Design the rocking beam of a model hot-air engine. It carries the piston's force over to the crank's link. Take the pivot's centre as datum.
- The pivot pin is ground to 2.99 mm and must turn with the beam. It rocks in a fixed eye, 10 mm across, whose face lies 0.2 mm behind the beam.
- End pins with 3 mm shanks sit at 30.5 mm to each side and 10 mm above the pivot. Each has a 5 mm collar against the beam's back.
- Each end takes 10 N, up or down, at up to 2,000 rpm.
- The beam swings from 8° one way to 14° the other. No part of it may rise more than 38 mm above the pivot.
- It is the most visible moving part.
- Yearly need: 40,000.

Flat strip suits three parallel holes and this volume, so the beam is blanked from 1.5 mm DC01 steel, tumbled and brass-plated for show.

The pivot hole is finished to 2.97 mm, 0.02 mm tighter than the pin, so pin and beam rock as one. The end holes are 3 mm for the pins' shanks.

Eyes of 5.5 mm radius back the 5 mm collars fully and leave 4 mm of metal round the holes. The hub has a 5 mm radius.

Hollow flanks, 45 mm in radius above and 40 mm below, join the three and lighten the arms. The narrowest section is about 5 mm deep, some 16 mm in from the end pin. There, 10 N × 16 mm over 6.4 mm³ gives 25 MPa, well under the steel's yield of at least 140 MPa.

At full swing the top of an eye is 22.6 mm above the pivot.

CAD program (CadQuery, mm):

```python
"""Beam."""

import math
import cadquery as cq

BEAM_T = 1.5
PIVOT_D = 3
PIN_GRIP = 0.02
SLIP = 0.01
BEAM_HALF, BEAM_RISE, BEAM_EYE, BEAM_HUB, BEAM_TOP_R, BEAM_UNDER_R = 30.5, 10, 5.5, 5, 45, 40
RIVET_D = 3


def polar(radius, angle):
    return cq.Vector(radius * math.cos(math.radians(angle)), radius * math.sin(math.radians(angle)))


def heading(a, b):
    return math.degrees(math.atan2(b.y - a.y, b.x - a.x))


def apex(a, from_a, b, from_b):
    """The point left of the line a-b that lies at these distances from a and b."""
    span = (b - a).Length
    return a + polar(from_a, heading(a, b) + math.degrees(math.acos((from_a**2 + span**2 - from_b**2) / (2 * from_a * span))))


def waisted(eyes, flanks):
    """An outline round the eyes (centre, radius), clockwise, joined by hollow flanks of the given radii."""
    hollows = [apex(a, ra + r, b, rb + r) for (a, ra), (b, rb), r in zip(eyes, eyes[1:] + eyes[:1], flanks)]
    centre, radius = eyes[0]
    start = centre + polar(radius, heading(centre, hollows[-1]))
    outline = cq.Workplane("XY").moveTo(start.x, start.y)
    for k, (centre, radius) in enumerate(eyes):
        enter, leave = heading(centre, hollows[k - 1]), heading(centre, hollows[k])
        ahead, ahead_radius = eyes[(k + 1) % len(eyes)]
        middle = enter - ((enter - leave) % 360) / 2
        outline = outline.threePointArc(centre + polar(radius, middle), centre + polar(radius, leave))
        outline = outline.radiusArc(ahead + polar(ahead_radius, heading(ahead, hollows[k])), -flanks[k])
    return outline.close()


ends = [cq.Vector(side * BEAM_HALF, BEAM_RISE) for side in (-1, 1)]
result = (
    waisted([(ends[0], BEAM_EYE), (ends[1], BEAM_EYE), (cq.Vector(0, 0), BEAM_HUB)], [BEAM_TOP_R, BEAM_UNDER_R, BEAM_UNDER_R])
    .moveTo(0, 0)
    .circle((PIVOT_D - SLIP - PIN_GRIP) / 2)
    .pushPoints(ends)
    .circle(RIVET_D / 2)
    .extrude(BEAM_T)
)
```
